The front end of a bar across a centrifuge's rim has to be hung on the drum's clamping band. The band offers a flat upright pad, 60 x 40 mm, with two M8 studs side by side, 30 mm apart at the pad's mid-height and standing 15.4 mm proud. They take a 1.6 mm washer and a cap nut each, and each nut needs a good 8 mm of thread. The 60 mm wide bar is screwed to a 10 mm thick seat, whose underside is 21.5 mm above the studs and whose inner edge is flush with the pad's face; the seat is joined to this part for good. An unbalanced basket pulls the bar to and fro along its length with up to 250 N, 36.5 mm above the studs. Wet food room, 120 a year.

A flat plate is enough, since pad and seat edge line up: 60 x 42 mm, laser cut from 5 mm stainless 304 and pickled after the seat is welded along its top edge. It is as wide as the bar and reaches just past the pad's lower edge, so it bears on the whole pad when pushed inwards.

The studs limit the thickness. After the washer and 5 mm of plate, 8.8 mm of thread is left for each nut; 6 mm would leave less than the 8 mm asked for. Pulled outwards, the plate bends above the washers: 250 N x 28.5 mm over a section modulus of 250 mm³ gives 29 MPa. The two holes are 9 mm, so the bracket can shift a little while the bar is lined up.

The part in CadQuery (millimetres):

```python
"""Bar bracket: y points up and z away from the pad; the origin is the middle of the side on the pad, 0.5 mm above the studs."""

import cadquery as cq

DRUM_H = 740
DRUM_Z = 394
RIM_Z = DRUM_Z + DRUM_H
BAND_Z = 1102.5
STUD_PITCH = 30
BAR_W = 60
BRACKET_H, BRACKET_T, SEAT_T = 42, 5, 10
BRACKET_Z = RIM_Z - SEAT_T - BRACKET_H / 2
CLEAR = {3: 3.2, 4: 4.5, 5: 5.5, 6: 6.6, 8: 9, 10: 11}


def pair(apart):
    return -apart / 2, apart / 2


width = BAR_W
height = BRACKET_H
thickness = BRACKET_T
holes = [(x, BAND_Z - BRACKET_Z) for x in pair(STUD_PITCH)]
d = CLEAR[8]
corner = 0.5

result = (
    cq.Workplane("XY")
    .rect(width, height)
    .extrude(thickness)
    .edges("|Z")
    .fillet(corner)
    .faces(">Z")
    .workplane(origin=(0, 0, 0))
    .pushPoints(holes)
    .hole(d)
)
```
